A long-range drone carries its petrol in one tank near its balance point. The tank rests on a belly hatch and is lowered with it.

Datum: the middle of the tank's underside; x forward, y left, z up.
- Capacity: at least 9 litres.
- It must pass, also when swollen by fuel, through a window from x = −181 to 171 and y = ±106.
- A cross tube's underside lies at z = 192, at x = 40 to 76. A collar round its middle, at y = ±10, hangs to z = 188.
- Two bearers run fore and aft over the tank's sides. Their inner faces stand at y = ±102, from z = 163 up.
- The hatch supports it on two flat decks at x = ±80, each with a 20 mm strap round the tank. A round cup of 46 mm bore at x = 0, y = 0, open upward and at least 13 mm deep, must locate it.
- An expanding stopper, 25 mm in diameter, carries all hoses and enters from above, behind the cross tube.
- The pick-up must find the last fuel.
- Loads to 3.5 g. 40 a year.

HDPE resists petrol but swells in it, by about 3 % in length. At 330 x 200 x 182 mm the tank grows to 340 x 206 x 187 mm, which still passes the window and stays under the tube, about 1 mm clear of its collar. Where the bearers begin, the round upper edges have drawn the swollen tank in to 201 mm; that leaves 1.7 mm on each side, just enough for straps 1.5 mm thick. It holds about 10.3 litres.

These gaps leave nothing for the moulding, which holds sizes only to about ±1 %. A tank 1 % over grows to 343 x 208 x 189 mm when swollen: it catches the window's front edge, presses on the collar and pinches its straps against the bearers. As drawn, the tank is therefore too large, and must be made 4 mm smaller each way, 326 x 196 x 178 mm. Then even one that is 1 % over swells only to 339 x 204 x 185 mm, which passes the window and stays 3 mm clear of the collar and 3.6 mm clear of each bearer. It still holds about 9.7 litres.

Rotational moulding makes a closed hollow body from a cheap two-part tool, which suits 40 a year. The tool parts at mid-height, so the sides taper by 1° each way. Edges of 34 mm radius help the 3 mm wall form evenly and give the straps a smooth path.

A sump, 44 mm across and 12 mm deep, stands in the middle of the underside. It collects the last fuel and drops into the cup, so the tank swells equally toward both ends. The neck is on top, 40 mm behind the middle, above the fuel; it is opened to 25 mm after moulding.

CAD program (build123d, mm):

```python
"""Tank. The origin is its centre, 91 above the middle of its underside; x points forward, z up."""

from build123d import *

DRAFT = 2  # of the neck and the sump, degrees
TANK = (330, 200, 182)
TANK_R = 34
TANK_WALL = 3
TANK_DRAFT = 1
NECK_X, NECK, SUMP, BOSS_R = -40, (46, 10), (44, 12), 6  # diameters and heights


def rod(d, start, way, length):
    return Solid.make_cylinder(d / 2, length, Plane(start, z_dir=way))


def tank_body(depth=0):
    """The neck stands on top, over the fuel; the sump lies in the middle of the bottom."""
    high = TANK[2] / 2 - depth
    with BuildPart() as body:
        with BuildSketch():
            RectangleRounded(TANK[0] - 2 * depth, TANK[1] - 2 * depth, TANK_R + 8 - depth)
        extrude(amount=high, taper=TANK_DRAFT)
        fillet(body.edges().group_by(Axis.Z)[-1], TANK_R - depth)
        mirror(about=Plane.XY)
        for x, side, (d, long) in ((NECK_X, 1, NECK), (0, -1, SUMP)):
            with BuildSketch(Plane((x, 0, side * high), z_dir=(0, 0, side))):
                Circle(d / 2 - depth)
            extrude(amount=long, taper=DRAFT)
            outward = Axis((0, 0, 0), (0, 0, side))
            if depth:
                fillet(body.edges(Select.LAST).sort_by(outward)[0], depth)
            fillet(body.edges().group_by(outward)[-1], BOSS_R - depth)
    return body.part


STOPPER_D = 25

with BuildPart() as tank:
    add(tank_body())
    add([tank_body(TANK_WALL), rod(STOPPER_D, (NECK_X, 0, TANK[2] / 2), (0, 0, 1), NECK[1])], mode=Mode.SUBTRACT)

result = tank.part
```
